The toothed wrist pulley in a slim robot arm needs a guide at the upper edge of its belt. It must be a separate part, because the teeth are cut from that end.

- Above the teeth the aluminium pulley has a plain seat, 40 mm in diameter and 2.3 mm high. The tooth tips are 45.1 mm across.
- A fixed sheet begins 1.8 mm above the teeth and overhangs the edge.
- The housing wall stands at radius 26.3 mm round the axis.
- The belt is 2.4 mm thick including its teeth. It must pass between guide and wall when it is changed, with the pulley in place.
- The belt only brushes the guide. The guide must not work loose or shed particles.
- Make 60 a year.

The space beside the pulley sets the diameter. At 47 mm the flange leaves 26.3 - 23.5 = 2.8 to the wall, so the 2.4 belt slips through. It still stands almost 1 mm above the tooth tips, enough to guide the belt's edge.

It is 1.4 thick, which leaves 0.4 under the fixed sheet. There is no height for screw heads, so it is pressed on: the bore is 39.95 on the 40 seat. If the pulley did not yield at all, the ring would carry 0.05/40 x 69,000 = 86 MPa, well below the strength of 6061-T6.

That bore needs a close tolerance, so I turn the ring. The same alloy as the pulley keeps the grip constant as it warms. The lower edge of the bore and both outer edges have 0.3 chamfers, which start the press fit and spare the belt.

The model, in build123d:

```python
"""Wrist flange."""

from build123d import *

WRIST_FLANGE_D, WRIST_FLANGE_SEAT, WRIST_FLANGE_T = 47, 40, 1.4  # the belt, 2.4 thick, goes in by the 2.8 between flange and wall
ADD = Mode.ADD


def outline(points):
    """A polygon; a third number rounds that corner."""
    with BuildSketch(mode=Mode.PRIVATE) as sketch:
        with BuildLine():
            Polyline(*[p[:2] for p in points], close=True)
        make_face()
        for x, y, r in (p for p in points if len(p) == 3):
            fillet(sketch.vertices().sort_by_distance((x, y, 0))[0], r)
    return sketch.sketch


def turned(profile, base=0, mode=ADD):
    """Revolves a profile of (diameter, height); a third number chamfers that corner."""
    points = []
    for before, corner, after in zip(profile[-1:] + profile, profile, profile[1:] + profile[:1]):
        here = Vector(corner[0] / 2, corner[1] - base)
        points += [here + (Vector(p[0] / 2, p[1] - base) - here).normalized() * corner[2] for p in (before, after)] if len(corner) == 3 else [here]
    revolve(Plane.XZ * outline([(p.X, p.Y) for p in points]), axis=Axis.Z, mode=mode)


bore, high = WRIST_FLANGE_SEAT - 0.05, WRIST_FLANGE_T  # pressed on
with BuildPart() as flange_:
    turned([(bore, 0, 0.3), (WRIST_FLANGE_D, 0, 0.3), (WRIST_FLANGE_D, high, 0.3), (bore, high)])

result = flange_.part
```
